A robot hand feels through its fingertips: a small camera inside each one looks out through a clear window and watches how this soft part deforms. The part sits on a flat face that slopes by 18° toward the nail and passes 11 mm beyond the end joint's axis, 1.2 mm to the palm side; the window lies flush in that face, 14.2 mm long and 10.8 mm wide. The rigid back of the fingertip, 17.7 mm wide there, ends at the same face, and its outline should run on smoothly. At the point named above it steps up square to the face, in a wall about 7.4 mm high that the part's rear end meets; the window starts 0.8 mm in front of this wall. Objects press with up to 20 N, at any point and also over the tip, and light from the room must not reach the camera. A year's need is 1,500.

The camera needs a body that is clear and soft, so the pad is clear silicone. It is moulded straight onto the primed window, which leaves no air gap to blur the view. A sprayed white silicone skin keeps out the room's light and gives the camera an even surface to watch. It covers the outside only, and the window carries only about 140 of the base's 310 mm². The rest of the base and the rear end must therefore be glued to the primed rigid back with silicone adhesive as the window goes in; left loose, the rim would lift under a sideways push and let light in beneath it.

The base is flat, in the plane of the sloping face, so the mould parts there. From that face it rises to about 8 mm where fingers usually press. That leaves depth to deform: 20 N on 100 mm² is only 0.2 N/mm².

The outside continues the rigid back's outline and runs forward over the tip, about 21 mm in all, so that contacts at the very end are felt too.

CAD program (FreeCAD, mm):

```python
"""Fingertip pad.

The origin lies on the sloping face, at its rear end; X runs along the face toward the tip and Z out of it.
TIP_ROWS and PAD are measured from the end joint's axis, with Z to the palm side.
"""

import math
import FreeCAD as App
import Part
from FreeCAD import Vector

FAR = 60
TIP_LENGTH = 31
TIP_ROWS = [(-3, -8.9, 8.9, -9.3, 8, 2.8, 4), (8, -8.9, 8.9, -9.1, 8.4, 2.6, 3.4), (14, -8.8, 8.8, -8.8, 8.2, 2.4, 3),
            (21, -8.3, 8.3, -8.4, 6.4, 2.3, 2.8), (26, -7, 7, -8, 3.6, 2.2, 2.7), (29, -5, 5, -7.6, 0.6, 2.1, 2.5),
            (30.5, -2.8, 2.8, -6.6, -1.8, 2, 2.2), (TIP_LENGTH, -0.8, 0.8, -4.9, -3.5, 2, 2)]
PAD = App.Placement(Vector(11, 0, 1.2), App.Rotation(Vector(0, 1, 0), 18))  # the face that carries the fingertip's pad


def spline(points, start, end):
    """A cubic spline through the points at parameters 0, 1, 2..., with the given end derivatives."""
    last = len(points) - 1
    slopes = [start] + [Vector(0, 0, 0) for _ in range(last - 1)] + [end]
    for _ in range(40):  # each pass brings the slopes closer to continuous curvature
        for i in range(1, last):
            slopes[i] = ((points[i + 1] - points[i - 1]) * 3 - slopes[i - 1] - slopes[i + 1]) * 0.25
    after = [p + m * (1 / 3) for p, m in zip(points, slopes)]
    before = [p - m * (1 / 3) for p, m in zip(points, slopes)]
    poles = [points[0], after[0], *(after[i] * 2 - before[i + 1] for i in range(1, last)), before[last], points[last]]
    curve = Part.BSplineCurve()
    curve.buildFromPolesMultsKnots(poles, [4] + [1] * (last - 1) + [4], [float(i) for i in range(last + 1)], False, 3)
    return curve.toShape()


def oval(x, y0, y1, z0, z1, above, below):
    y, z, halves = (y0 + y1) / 2, (z0 + z1) / 2, []
    for high, power in ((z1 - z, above), (z0 - z, below)):
        turns = [k * math.pi / 400 for k in range(401)]
        fine = [Vector(x, y + (y1 - y) * math.copysign(abs(math.cos(t)) ** (2 / power), math.cos(t)),
                       z + high * round(math.sin(t), 9) ** (2 / power)) for t in turns]
        run = [0.0]
        for a, b in zip(fine, fine[1:]):
            run.append(run[-1] + (b - a).Length)
        points, i = [fine[0]], 0
        for k in range(1, 12):
            s = run[-1] * k / 12
            while run[i + 1] <= s:
                i += 1
            points.append(fine[i] + (fine[i + 1] - fine[i]) * ((s - run[i]) / (run[i + 1] - run[i])))
        points.append(fine[-1])
        rise = math.copysign(run[-1] / 12, high)
        halves.append(spline(points, Vector(0, 0, rise), Vector(0, 0, -rise)))
    return Part.Wire(halves)


def even(rows, count):
    """Rows at even steps, on curves that pass through the given ones and never overshoot them."""
    steps = [math.hypot(b[0] - a[0], max(abs(v - u) for u, v in zip(a[1:5], b[1:5]))) for a, b in zip(rows, rows[1:])]
    rates = [[(v - u) / h for u, v in zip(a, b)] for a, b, h in zip(rows, rows[1:], steps)]
    slopes = [rates[0], *([2 * p * q / (p + q) if p * q > 0 else 0 for p, q in zip(a, b)] for a, b in zip(rates, rates[1:])), rates[-1]]
    for i in range(count):
        s, k = i * sum(steps) / (count - 1), 0
        while k < len(steps) - 1 and s > steps[k]:
            s, k = s - steps[k], k + 1
        t, h = s / steps[k], steps[k]
        yield [(1 + 2 * t) * (1 - t) ** 2 * a + t * (1 - t) ** 2 * h * p + t * t * (3 - 2 * t) * b + t * t * (t - 1) * h * q
               for a, b, p, q in zip(rows[k], rows[k + 1], slopes[k], slopes[k + 1])]


def skin(rows):
    return Part.makeLoft([oval(*row) for row in even(rows, 2 * len(rows))], True, False, False, 8)


def make_fingertip_pad():
    """Clear silicone under a white skin, which the camera watches from inside."""
    tip = skin(TIP_ROWS)
    tip.Placement = PAD.inverse()
    return tip.common(Part.makeBox(FAR, 2 * FAR, FAR, Vector(0, -FAR, 0)))


result = make_fingertip_pad()
Part.show(result)
```
